In the tip of a robot's forearm a thin ball bearing, 50 × 65 × 7 mm, carries one side of the wrist. Its outer ring must float 0.6 mm each way along the axis but never leave its bore, 65 mm across and 8.2 mm deep, and keeping it there is this part's task. The turning inner ring is 56 mm across. Round the bore lies a flat seat in a recess 83 mm across, with four M4 threads on a 73 mm circle; a belt pulley runs 15.5 mm above the seat. The other side of the wrist takes the axial load. A thousand are needed each year.

There is almost no load, so the sizes come from what turns and what stands still. A flat ring with a 60 mm bore overlaps the outer ring by 2.5 mm all round and clears the turning inner ring by 2 mm. The float comes from the depth of the bearing's bore, so the retainer can be a plain flat plate with no step to machine.

Outside it is 82 mm across, which leaves 0.5 mm to the recess. Four 4.5 mm holes on the 73 mm circle keep 2.25 mm of metal to the edge. At 3 mm thick plus a 4 mm screw head it stands 7 mm high, well under the pulley.

Mild steel is laser cut in one pass and zinc plated.

The model, in FreeCAD:

```python
"""Bearing retainer."""

import math
import FreeCAD as App
import Part
from FreeCAD import Vector

CLEARANCE = {3: 3.4, 4: 4.5, 5: 5.5, 6: 6.6, 8: 9, 10: 11, 12: 13.5}  # ISO 273 medium


def polar(r, angle):
    return r * math.cos(math.radians(angle)), r * math.sin(math.radians(angle))


def circle_of(d, count, first=0):
    return [polar(d / 2, first + 360 * k / count) for k in range(count)]


def disc(d, z0, z1, at=(0, 0)):
    return Part.makeCylinder(d / 2, z1 - z0, Vector(*at, z0))


BEND_FLANGE = 78
RETAINER_BOLTS = {"points": circle_of(73, 4, 45), "size": 4, "grip": 3}

grip = RETAINER_BOLTS["grip"]
ring = disc(BEND_FLANGE + 4, 0, grip).cut(disc(60, -1, grip + 1))
holes = [disc(CLEARANCE[RETAINER_BOLTS["size"]], -1, grip + 1, point) for point in RETAINER_BOLTS["points"]]

result = ring.cut(Part.makeCompound(holes))
Part.show(result)
```
